A 1.6 kg valve package stands upright on a robot gripper's top plate and sees 2 g. Its flat 120 mm wide port face needs a support that lets every fitting through. The datum is the middle of that face at plate level; points are (across, up) in mm. M4 threads: (±54.5, 17 and 74). Fittings of 11 mm: across −20.5, −6.5, 7.5 and 21.5, with heights alternating 62.5/60.5 in the upper row and 35.5/37.5 in the lower. Of 20 mm: (−38, 73), (−39, 49), (−38, 25), (38, 73). Of 14 mm: (36.5, 53.5), (45, 39). An 8 mm vent hole: (37.5, 24). Clips 10.5 mm wide fill both top corners above 81. The package's underside is at 11; beneath it the plate has M6 threads at ±53 across, 13 behind the face. 100 a year.

An upright plate with a foot turned back under the valves takes no extra room on the gripper. The foot is 4 mm thick, and an M6 head adds 6 mm, so the screws fit under the package with 1 mm to spare. They go in before the valves do.

The upright is 120 × 86 × 8 mm. Its thickness comes from the M4 heads: they sink 4.2 mm, which leaves 3.8 mm beneath them and a flush front. The load hardly matters, since 1.6 kg at 2 g is only 31 N.

Each fitting gets a hole 1 mm larger than itself, and the vent one of 11 mm, so the port pattern needn't match exactly. The top corners are notched for the clips, and eight 3 mm holes line up with the valve stations. I mill it from one block of 6061-T6. Upright and foot differ in thickness, which a single bent sheet can't give.

The model, in CadQuery:

```python
"""Manifold bracket."""

import cadquery as cq

CLEARANCE = {4: 4.5, 5: 5.5, 6: 6.6, 8: 9, 10: 11}
STAND_L, STAND_H, STAND_T, STAND_FOOT, STAND_FOOT_T, STAND_NOTCH = 120, 86, 8, 20, 4, (11, 5, 3)
STAND_SCREWS = [(-53, 13), (53, 13)]
VALVE_SCREWS, VALVE_CBORE, VALVE_SEAT = [(x, z) for x in (-54.5, 54.5) for z in (17, 74)], 7.6, 4.2
STATION_X = [-20.5 + 14 * k for k in range(4)]
VALVE_PORTS = [(x, z + s * (-1) ** k) for z, s in ((61.5, 1), (36.5, -1)) for k, x in enumerate(STATION_X)]
STATION_HOLES, STATION_HOLE = [(x, z) for x in STATION_X for z in (17.5, 79.5)], 3
SUPPLY_PORTS, PILOT_PORTS, VENT_HOLE = [(-38, 73), (-39, 49), (-38, 25), (38, 73)], [(36.5, 53.5), (45, 39)], (37.5, 24)
FITTING_D = 11
SUPPLY_D = 20
PILOT_D = 14
VENT_D = 11

notch_l, notch_h, notch_r = STAND_NOTCH
notches = (
    cq.Workplane("XZ")
    .pushPoints([(s * STAND_L / 2, STAND_H) for s in (-1, 1)])
    .rect(2 * notch_l, 2 * notch_h)
    .extrude(STAND_T)
    .edges("|Y")
    .fillet(notch_r + 0.2)
)
foot = cq.Workplane("XY").box(STAND_L, STAND_FOOT, STAND_FOOT_T, centered=(True, False, False))
front = cq.Workplane("XZ", origin=(0, -STAND_T, 0))
foot_top = cq.Workplane("XY", origin=(0, 0, STAND_FOOT_T))

bracket = (
    cq.Workplane("XZ")
    .center(0, STAND_H / 2)
    .rect(STAND_L, STAND_H)
    .extrude(STAND_T)
    .cut(notches)
    .union(foot)
)
for d, points in (
    (FITTING_D + 1, VALVE_PORTS),
    (SUPPLY_D + 1, SUPPLY_PORTS),
    (PILOT_D + 1, PILOT_PORTS),
    (VENT_D, [VENT_HOLE]),
    (STATION_HOLE, STATION_HOLES),
):
    bracket = bracket.copyWorkplane(front).pushPoints(points).hole(d)
bracket = (
    bracket.copyWorkplane(front)
    .pushPoints(VALVE_SCREWS)
    .cboreHole(CLEARANCE[4], VALVE_CBORE, VALVE_SEAT)
    .copyWorkplane(foot_top)
    .pushPoints(STAND_SCREWS)
    .hole(CLEARANCE[6])
)

result = bracket
```
